Two gearmotors hang side by side under a duct crawler's roof, and this piece holds them and their bevel pinions' bearings; 120 are needed a year. From the gearheads' front faces (38 mm bodies, 20 mm pilots, four M3 on 28 mm circles, axes 41 mm apart and 21 mm below the roof), the 37 × 10 mm bearings end 21 mm ahead under a keeper with M3 screws 74 mm apart, 16.5 mm below the axes; behind them the 25 mm pinion hubs reach back to 7.5 mm, with circlips sweeping 33 mm. The roof, flat from 11 mm behind to 22 mm ahead, has M4 threads 75.6 mm apart and 4 mm dowels 41 mm apart, all 4 mm ahead, the dowels standing 4 mm proud; a 9 mm tube runs with its axis 5 mm below it in the middle, the room is 86 mm wide, and each pinion takes 750 N up or down 27.6 mm ahead, with 190 N of thrust back along its axis.

Pinion bearing and gearhead must share an axis, so one block of 6061-T6 holds both, with each bearing seat and pilot bored in line in one set-up. A 7 mm wall stays between them round the pilot, with the gearhead screws' heads sunk in it.

Both tooth forces can push down together: 1,500 N, 23.6 mm ahead of the roof screws. The pinions' thrust, 380 N back at 21 mm below the roof, tips the block the same way. So I let a heel run back 10 mm round the gearheads, to bear on the roof 14 mm behind the screws. Each M4 then takes (1,500 × 37.6 + 380 × 21) / 14 / 2 = 2.3 kN. If the block ended at the gearheads' faces, only 4 mm behind the screws, each would take over 6 kN, more than an 8.8 screw's proof load.

The block is 84 × 42 × 31 mm. One dowel hole is round and the other a slot, so the second only sets the angle. A notch 10 mm wide in the top clears the tube.

The part in FreeCAD (millimetres):

```python
"""Motor bracket. Its y is up in the robot; the gearheads bear on z = 0, and the pinions' bearings go in from the front."""

import FreeCAD as App
import Part
from FreeCAD import Vector
from math import cos, radians, sin, sqrt, tan

PAD_Z = 21
LOOM_Z = 16
M3_THREAD = 7.3
GEAR_HUB_D = 25
MOTOR_X = 20.5
PINION_BEARING = (25, 37, 10)
GEARHEAD_D = 38
PILOT_D = 20
GEARHEAD_SCREW_R = 14
BRACKET_W, BRACKET_H, BRACKET_T = 84, 42, 8
HUB_ROOM_D, HUB_ROOM_L, HUB_END_PLAY = 34, 3, 1  # behind the bearing, for the pinion's circlip and the end of its hub
BRACKET_FRONT = BRACKET_T + HUB_ROOM_L + PINION_BEARING[2]
HEEL_L, HEEL_PLAY, DOWEL_SLOT = 10, 0.6, 1  # the heel bears on the roof against the gears' tipping moment
BRACKET_SCREW_X = 37.8
NOTCH_W = 10
NOTCH_Z = LOOM_Z - 5
GEARHEAD_HEAD_D, GEARHEAD_HEAD_DEPTH, GEARHEAD_HOLE_D = 5.8, 4, 3.2
DOWEL_D = 4
DOWEL_SLIP = 0.03
DOWEL_SLIP_L = 5
KEEPER_SCREWS = [(-37, -16.5), (37, -16.5)]
PITCHES = {2: 0.4, 3: 0.5, 4: 0.7, 5: 0.8, 6: 1}
CLEARANCE = {2: 2.2, 3: 3.4, 4: 4.5, 5: 5.5}

FRONT, BACK, TOP = Vector(0, 0, 1), Vector(0, 0, -1), Vector(0, 1, 0)


def drill_depth(d, thread):
    """Full-size depth of the hole under a blind thread."""
    return thread + 1.5 * PITCHES[d] + 0.1


def drill_point(d):
    return d / 2 * tan(radians(20))


def turned(corners):
    """A body of revolution about z, from its (diameter, z) corners."""
    points = [Vector(d / 2, 0, z) for d, z in corners]
    face = Part.Face(Part.makePolygon(points + points[:1]))
    return face.revolve(Vector(0, 0, 0), Vector(0, 0, 1), 360)


def bore(origin, outward, *steps, lead=0, point=False):
    """A stepped hole from its (diameter, depth) steps, with a lead-in at its mouth and the drill's point at its end."""
    corners, top = [(0, 0)] + [(steps[0][0] + 2 * lead, 0)] * bool(lead), lead
    for d, depth in steps:
        corners, top = corners + [(d, -top), (d, -depth)], depth
    hole = turned(corners + [(0, -top - point * drill_point(steps[-1][0]))])
    hole.Placement = App.Placement(origin, App.Rotation(Vector(0, 0, 1), outward))
    return hole


def tapped(origin, outward, d, thread):
    """A blind tapped hole."""
    return bore(origin, outward, (d, thread), (d - PITCHES[d], drill_depth(d, thread)), point=True)


def mirrored(half):
    """A closed outline of (x, y, radius) corners from its half at +x."""
    return half + [(-x, y, r) for x, y, r in reversed(half)]


def rounded_outline(corners, z):
    """A face at height z from (x, y, radius) corners, all of them square."""
    points = [Vector(x, y, z) for x, y, _ in corners]
    arcs = []
    for k, (_, _, r) in enumerate(corners):
        p = points[k]
        a = (points[k - 1] - p).normalize() * r
        b = (points[(k + 1) % len(points)] - p).normalize() * r
        arcs.append((p + a, p + (a + b) * (1 - sqrt(0.5)), p + b))
    edges = []
    for k, arc in enumerate(arcs):
        edges.append(Part.Arc(*arc).toShape())
        edges.append(Part.LineSegment(arc[2], arcs[(k + 1) % len(arcs)][0]).toShape())
    return Part.Face(Part.Wire(edges))


def polar(r, angle):
    return r * cos(radians(angle)), r * sin(radians(angle))


BRACKET = mirrored([(BRACKET_W / 2, -BRACKET_H / 2, 0.5), (BRACKET_W / 2, PAD_Z, 0.5), (NOTCH_W / 2, PAD_Z, 2), (NOTCH_W / 2, NOTCH_Z, 4.5)])
GEARHEAD_SCREWS = [polar(GEARHEAD_SCREW_R, 45 + 90 * k) for k in range(4)]


def dowel_slot():
    """The second dowel only clocks the bracket."""
    r = (DOWEL_D + DOWEL_SLIP) / 2
    x1, x2 = MOTOR_X - DOWEL_SLOT / 2, MOTOR_X + DOWEL_SLOT / 2
    z = BRACKET_T / 2
    a, b = Vector(x1, PAD_Z, z - r), Vector(x2, PAD_Z, z - r)
    c, d = Vector(x2, PAD_Z, z + r), Vector(x1, PAD_Z, z + r)
    outline = Part.Wire([
        Part.LineSegment(a, b).toShape(),
        Part.Arc(b, Vector(x2 + r, PAD_Z, z), c).toShape(),
        Part.LineSegment(c, d).toShape(),
        Part.Arc(d, Vector(x1 - r, PAD_Z, z), a).toShape(),
    ])
    return Part.Face(outline).extrude(Vector(0, -DOWEL_SLIP_L, 0))


room = PINION_BEARING[2] + HUB_ROOM_L
bracket = rounded_outline(BRACKET, -HEEL_L).extrude(Vector(0, 0, HEEL_L + BRACKET_FRONT))

holes = []
for x in (-MOTOR_X, MOTOR_X):
    holes.append(bore(Vector(x, 0, -HEEL_L), BACK, (GEARHEAD_D + HEEL_PLAY, HEEL_L), lead=0.3))
    holes.append(bore(Vector(x, 0, 0), BACK, (PILOT_D, BRACKET_T), lead=0.3))
    holes.append(bore(Vector(x, 0, BRACKET_FRONT), FRONT, PINION_BEARING[1:], (HUB_ROOM_D, room), (GEAR_HUB_D + HUB_END_PLAY, room + HUB_END_PLAY), lead=0.3))
for x, y in KEEPER_SCREWS:
    holes.append(tapped(Vector(x, y, BRACKET_FRONT), FRONT, 3, M3_THREAD))
for motor_x in (-MOTOR_X, MOTOR_X):
    for x, y in GEARHEAD_SCREWS:
        holes.append(bore(Vector(motor_x + x, y, BRACKET_T), FRONT, (GEARHEAD_HEAD_D, GEARHEAD_HEAD_DEPTH), (GEARHEAD_HOLE_D, BRACKET_T)))
for x in (-BRACKET_SCREW_X, BRACKET_SCREW_X):
    holes.append(bore(Vector(x, PAD_Z, BRACKET_T / 2), TOP, (CLEARANCE[4], BRACKET_H)))
holes.append(bore(Vector(-MOTOR_X, PAD_Z, BRACKET_T / 2), TOP, (DOWEL_D + DOWEL_SLIP, DOWEL_SLIP_L), (DOWEL_D - 0.2, DOWEL_SLIP_L + 0.6), point=True))
holes.append(dowel_slot())

for hole in holes:
    bracket = bracket.cut(hole)

result = bracket.removeSplitter()
Part.show(result)
```
